A toy robot's left hand is a closed fist that carries nothing, but a child may lift the whole robot by it, about 5 N. It is fixed in the end of a hollow forearm made of two shells, which close round it.

The outer face of the wrist is z = 0, with z out along the hand, x toward the palm and the thumb toward −y. The forearm's end wall is 2 mm thick, from z = 0 to −2. Its opening is 18.8 mm wide, ends at x = 8.5 on the palm side with corners cut from (8.5, 6.5) to (5.4, 9.4) and likewise at −y, and runs back with straight sides to the second shell, whose edge closes it at x = −10.02. A rib of that shell stands behind the hand at z = −3.15 and crosses it near x = 1, from y = −10.3 to 8.7. The fist must neither pull out, push in nor turn. We make 100,000 robots a year.

The two shells close round the wrist, so the fist needs no screw. Its base fills the opening with about 0.1 mm of play at the palm end, and the straight sides keep it from turning. Behind the end wall, tabs about 1 mm thick reach 0.9 mm past the opening at both sides and 1.1 mm at the palm. Lifting the robot shears 15.8 mm² of tab: 5 / 15.8 = 0.3 MPa. The base ends at z = −3.1, just ahead of the rib, which stops a push.

It is one ABS moulding, a cup with walls of 2.2 mm, thicker at the thumb, and open at the wrist. The gaps between the fingers, the knuckle line and the sinews all run out toward the top, and the thumb tapers that way, so that two plates form it without a slide. The tab below the thumb reaches y = −10.3, and the steel over it draws out past the thumb's side. This side therefore starts at y = −9.2, 0.05 mm inside the fist's; at −9.35, 0.1 mm proud of it, it would trap that steel. The thumb's underside is formed from the wrist, so the palm side and corner of the base under it narrow by 0.04 mm toward the wrist. If they widened by 0.05 mm like the rest of the base, they would hold the steel there. This leaves a wall of 2.1 mm and a play of 0.2 mm under the thumb.

The hollow stops at z = 10, because the surface steps down beside the thumb. That leaves 4.4 mm at the knuckles, less the grooves, and some sinking may show there. The thumb's palm side is thicker still, about 5 mm, and may sink more.

The part in build123d (millimetres):

```python
"""Left fist."""

import math
from functools import cache
from build123d import *

WALL = 2
DRAFT = 0.75  # degrees, on the base
FIST = [(-3.1, [(8.4, 6.5), (5.4, 9.3), (-5.5, 9.3), (-10, 5.8)]), (0.3, [(8.35, 6.48), (5.38, 9.25), (-5.48, 9.25), (-9.95, 5.78)]),
        (11, [(7.8, 6.2), (5.2, 8.7), (-4.6, 8.7), (-8.6, 5.5)]), (14.4, [(5.8, 5.6), (4.4, 7.5), (-3.4, 7.5), (-6.2, 5)])]  # height over the wrist, half outline
THUMB = [(0.3, (-0.5, 11, -9.2, -2.6, 2.6)), (7.5, (-0.3, 10.8, -9.05, -3.2, 2.4)), (12, (1.5, 8.6, -7.85, -4.2, 1.2))]  # its -y side starts just inside the fist's, clear of the steel over the tab
FINGER_PITCH = 3.6


def tan(degrees):
    return math.tan(math.radians(degrees))


def spot(axis, at, along):
    """The point at a place along "x", "y" or "z", with its other two coordinates in their usual order."""
    k = "xyz".index(axis)
    return Vector(*at[:k], along, *at[k:2])


def outline(corners, lay):
    """A closed wire through corners (u, v) or (u, v, radius); lay(u, v) puts them in space."""
    points, runs = [lay(*corner[:2]) for corner in corners], []
    for k, (point, corner) in enumerate(zip(points, corners)):
        if len(corner) < 3 or corner[2] <= 0:
            runs.append([point])
            continue
        back, on = (points[k - 1] - point).normalized(), (points[(k + 1) % len(points)] - point).normalized()
        half, r = math.acos(back.dot(on)) / 2, corner[2]
        runs.append([point + back * (r / math.tan(half)), point + (back + on).normalized() * (r / math.sin(half) - r), point + on * (r / math.tan(half))])
    edges = []
    for run, following in zip(runs, runs[1:] + runs[:1]):
        edges += [Edge.make_three_point_arc(*run)] if len(run) > 1 else []
        edges.append(Edge.make_line(run[-1], following[0]))
    return Wire(edges)


def grown(corners, by):
    """The same corners with every side moved outward."""
    points, moved = [Vector(*corner[:2]) for corner in corners], []
    sense = math.copysign(1, sum(a.cross(b).Z for a, b in zip(points, points[1:] + points[:1])))
    for k, (point, corner) in enumerate(zip(points, corners)):
        a, b = (point - points[k - 1]).normalized(), (points[(k + 1) % len(points)] - point).normalized()
        point = point + (a + b).cross(Vector(0, 0, sense)) * (by / (1 + a.dot(b)))
        moved.append((point.X, point.Y, *(max(r + by * math.copysign(1, sense * a.cross(b).Z), 0.2) for r in corner[2:] if r)))
    return moved


def oblong(u0, u1, v0, v1, r=0):
    return [(u0, v0, r), (u1, v0, r), (u1, v1, r), (u0, v1, r)]


def slab(axis, corners, start, end, draft=DRAFT):
    """A prism along an axis; it has these corners at start, and widens toward end by the draft."""
    near = outline(corners, lambda u, v: spot(axis, (u, v), start))
    if not draft:
        return Solid.extrude(Face(near), spot(axis, (0, 0), end - start))
    return Solid.make_loft([near, outline(grown(corners, abs(end - start) * tan(draft)), lambda u, v: spot(axis, (u, v), end))], ruled=True)


def past(axis, place, way=1):
    """All that lies beyond a place on an axis."""
    return slab(axis, oblong(-300, 300, -300, 300), place, place + 300 * way, 0)


def cut(*tools):
    add(list(tools), mode=Mode.SUBTRACT)


def fist_section(corners, z, less=0.0):
    return outline(grown([*corners, *((x, -y) for x, y in corners[::-1])], -less), lambda x, y: Vector(x, y, z))


def fist_body(wall=0.0):
    rows = [(z - 0.3 * (wall > 0) * (k == 0) - wall * (k > 1), corners) for k, (z, corners) in enumerate(FIST)]
    return Solid.make_loft([fist_section(corners, z, wall) for z, corners in rows], ruled=True)


@cache
def make_left_fist():
    """A cup on the plane of the wrist, with the palm toward +x and the thumb toward -y."""
    base, top = FIST[0][0], FIST[-1][0]
    with BuildPart() as fist:
        add([fist_body(), slab("z", oblong(-9.7, 0, -9.2, 9.2, 1.5), base, 0, -DRAFT)])
        add([slab("z", oblong(0, 4.5, -10.3, 10.3), base, -WALL - 0.05, 0), slab("z", oblong(0, 9.6, -1.5, 4.5), base, -WALL - 0.05, 0)])  # tabs
        for k in range(4):  # the gaps between the fingers, and beside the thumb
            y = 5.2 - k * FINGER_PITCH
            cut(slab("x", [(y - 1, top + 0.2), (y, top - 0.8), (y + 1, top + 0.2), (y + 1, top + 3), (y - 1, top + 3)], -4.5, 9, 0),
                slab("z", [(8.8, y - 1), (7.3, y), (8.8, y + 1)], 4, top + 1, 1))
        cut(slab("y", [(-5.8, top + 1), (-5.2, top - 0.9), (-4.4, top + 1)], -12, 12, 0),  # knuckles
            slab("x", [(-5.3, top + 1), (-5.5, 12), (-12, 10), (-12, top + 1)], 0, 12, 0),
            *(slab("z", oblong(-12, -9.1, y - 0.4, y + 0.4), 3.5, top, 0.6) for y in (-3, 0, 3)))  # sinews
        add(Solid.make_loft([outline(oblong(*sides), lambda x, y, z=z: Vector(x, y, z)) for z, sides in THUMB], ruled=True))
        cut(slab("z", oblong(5, 12, -12, -2.2), base - 0.5, THUMB[0][0], -3.5)  # under the thumb the base narrows toward the wrist, where the steel draws out
            - slab("z", [(0, -9.17), (5.34, -9.17), (8.27, -6.44), (8.27, 0), (0, 0)], base - 0.9, 1))
        cut(fist_body(WALL + 0.2) - past("z", 10))
    return fist.part


result = make_left_fist()
```
